Front half of a small camera's case on a drone. The camera tilts between the arms of a fork, from 20° up to straight down.

Datum: the tilt axis; x to the aircraft's left, forward, and up; mm.

- Fork arms: inner faces at x ±12.7. Ground: 18 below the axis.
- Rear half: meets this part in the upright plane through the axis.
- Left: a motor's rotor, 10.6 diameter, x 9 to 14, with a flat 4.7 behind the axis, bonded in. It turns the camera with up to 2.5 mN m.
- Right: a fixed hollow journal, reaching in from x −16 to x −10.9 and tapering from 5.4 to 5.2 diameter.
- Sensor board: 0.8 thick, rear face 1.6 forward. Lens: 7 diameter, centred at x −2.7, tip 10.9 forward.
- Screws from behind, 1.4 tapping, at (6, 4) and (−8.4, −4.2) in x and height.
- Window glass: 19.6 × 12.2 × 0.4, bonded in front.
- 100,000 a year.

The rotor's axis lies in the joint between the two halves. If each half held part of the rotor, the bond would depend on how they close. So this half carries the whole ring, with the flat that keys the rotor, and the ring's rear half reaches past the joint. That costs one slide in the mould.

The case only turns on the journal, so a half-round seat of 5.5 mm in the edge is enough. It leaves 0.3 mm of play.

The case is ABS with 1.2 mm walls, 2.4 mm on the left round the rotor. It is 24.8 mm wide, leaving 0.3 mm to each fork arm. It reaches 13 mm forward, so it clears the ground by 5 mm when it looks down. On the way there its lower front edge, 15 mm from the axis, passes the ground by 3 mm.

The glass lies in a recess 0.7 mm deep, 0.3 mm below the rim, which protects it from scratches. The front wall stands 0.2 mm ahead of the lens.

Two bosses end at the sensor board's front face, and the same screws clamp board and case.

CAD program (CadQuery, mm):

```python
"""Camera front. The tilt axis lies at y = -69, z = 18, and forward is -y."""

import math
import cadquery as cq

WALL = 1.2
PLAY = 0.1
PILOT = 1.1
BOARD = 0.8
TILT_Y = -69
GIMBAL_Z = 18
LENS_X, FACE_Y, CAMERA_HALF = -2.7, -82, (12.4, 8.8)
RECESS = 0.7
LENS_OPENING = (4.4, 3.9)
TOP_PANEL = (8, -72)
SEAM_DEPTH = 0.2
PANCAKE_D = 11
PANCAKE_FLAT = 4.7
JOURNAL_D = 5.4
CAMERA_SCREWS, SENSOR_Y = [(6, 4), (-8.4, -4.2)], -70.6


def camera_body(rows, depth=0.0):
    """Rows of y, and how far the sides and the top stand in from the seam's outline there."""
    x, z = CAMERA_HALF
    sections = [
        cq.Sketch()
        .rect(2 * (x - depth - side), 2 * (z - depth - top))
        .vertices()
        .fillet(3.4 - depth - (side + top) / 2)
        .moved(cq.Location((0, GIMBAL_Z, -y)))
        for y, side, top in rows
    ]
    return cq.Workplane("XZ").placeSketch(*sections).loft(ruled=True)


def rotor_seat():
    """The flatted bore in which the tilt motor's rotor is bonded"""
    radius, flat = (PANCAKE_D - 0.32) / 2, PANCAKE_FLAT + 0.04
    half = math.sqrt(radius**2 - flat**2)
    return (
        cq.Workplane("YZ", origin=(8.6, TILT_Y, GIMBAL_Z))
        .moveTo(flat, -half)
        .threePointArc((-radius, 0), (flat, half))
        .close()
        .extrude(14 - 8.6)
    )


def journal_bush():
    return cq.Workplane("YZ", origin=(-14, TILT_Y, GIMBAL_Z)).circle((JOURNAL_D + 0.1) / 2).extrude(4)


def rotor_ring():
    """The half of the ring that stands behind the tilt axis"""
    radius = (PANCAKE_D + 1.6) / 2
    return (
        cq.Workplane("YZ", origin=(10, TILT_Y, GIMBAL_Z))
        .moveTo(0, -radius)
        .threePointArc((radius, 0), (0, radius))
        .close()
        .extrude(CAMERA_HALF[0] - 0.3 - 10)
    )


def camera_front_room():
    return camera_body([(TILT_Y + 1, 0, 0), (FACE_Y + RECESS + WALL, 0.4, 0.7)], WALL)


rows = [(TILT_Y, 0, 0), (FACE_Y + 1, 0.35, 0.6), (FACE_Y, 1.3, 1.4)]
case = camera_body(rows)

panel_z = GIMBAL_Z + CAMERA_HALF[1] - 0.9
panel_length = TOP_PANEL[1] - (FACE_Y - 5)
panel = (
    cq.Workplane("XY", origin=(0, TOP_PANEL[1] - panel_length / 2, panel_z))
    .rect(2 * TOP_PANEL[0], panel_length)
    .extrude(40 - panel_z)
    .edges("|Z")
    .fillet(1.5)
    .cut(camera_body(rows[:2] + [(FACE_Y - 1, 0.4, 0.7)], SEAM_DEPTH))
)
case = case.cut(panel).cut(camera_front_room())

recess = (
    cq.Workplane("XZ", origin=(0, FACE_Y + RECESS, GIMBAL_Z))
    .rect(2 * (10 + PLAY), 2 * (6.3 + PLAY))
    .extrude(RECESS + 1)
    .edges("|Y")
    .fillet(1.6 + PLAY)
)
wide, high = LENS_OPENING
lens_opening = (
    cq.Workplane("XZ", origin=(LENS_X, FACE_Y, GIMBAL_Z))
    .rect(2 * wide, 2 * high)
    .extrude(-3)
    .edges("|Y")
    .fillet(1.2)
)
case = case.cut(recess).cut(lens_opening)

bosses = (
    cq.Workplane("XZ", origin=(0, SENSOR_Y - BOARD, GIMBAL_Z))
    .pushPoints(CAMERA_SCREWS)
    .circle(2.8 / 2)
    .extrude(SENSOR_Y - BOARD - (FACE_Y + 1.2), taper=-0.5)
)
pilots = (
    cq.Workplane("XZ", origin=(0, SENSOR_Y, GIMBAL_Z))
    .pushPoints(CAMERA_SCREWS)
    .circle(PILOT / 2)
    .extrude(5.5)
)
case = case.union(bosses).cut(pilots)

case = case.union(rotor_ring())
cheek_end = FACE_Y + 1
cheek_lean = (TILT_Y - cheek_end) * math.tan(math.radians(0.5))
cheek = (  # a thicker wall round the rotor
    cq.Workplane("XY")
    .polyline([(10, TILT_Y), (10 - cheek_lean, cheek_end), (13, cheek_end), (13, TILT_Y)])
    .close()
    .extrude(40)
    .intersect(camera_body(rows[:2], WALL / 2))
)
case = case.union(cheek).cut(rotor_seat()).cut(journal_bush())

result = case
```
